Fitters must see that a helium line is under pressure before they put a spanner on it. Each line end needs a bright marker.

- It goes on a stainless tube of 12.7 mm outside diameter.
- Measured from the shoulder at the hose end, the tube is plain from 1 mm to 28.3 mm, where the next fitting begins.
- Both tube ends are already welded or brazed, so nothing can be slid on.
- It must show from every side and stay put when handled and wiped.
- It carries no load. Indoor air, 10 to 50 °C.
- 6,000 a year.

With both tube ends closed off, the marker has to wrap round. A strip of self-adhesive PVC film does this without tools, and orange shows well against bare steel.

The strip is 20 mm wide, most of the 27 mm of plain tube. It starts 1.8 mm from the shoulder, clear of the radius there, and ends 6.5 mm short of the next fitting.

The film is 0.2 mm thick, so it follows the 12.7 mm tube easily. It covers 358 degrees. The remaining gap is about 0.2 mm, so the colour shows from every side, yet the ends do not overlap and leave a raised edge to catch a cloth. Cut flat, the strip is about 40 mm long, a plain rectangle that a die cuts from the roll.

The model, in build123d:

```python
"""Orange band. Z is the tube's axis and points away from the hose; the shoulder at the hose end lies at z = -43.3."""

from build123d import *

LABEL_Z, LABEL_W, LABEL_T, LABEL_WRAP = -41.5, 20, 0.2, 358  # orange band, and the degrees that it goes round
TUBE_D = 12.7
bore = TUBE_D
thick = LABEL_T
z = LABEL_Z
width = LABEL_W
degrees = LABEL_WRAP

with BuildPart() as wrap:
    with BuildSketch(Plane.XZ), Locations((bore / 2, z)):
        Rectangle(thick, width, align=Align.MIN)
    revolve(axis=Axis.Z, revolution_arc=degrees)

result = wrap.part
```
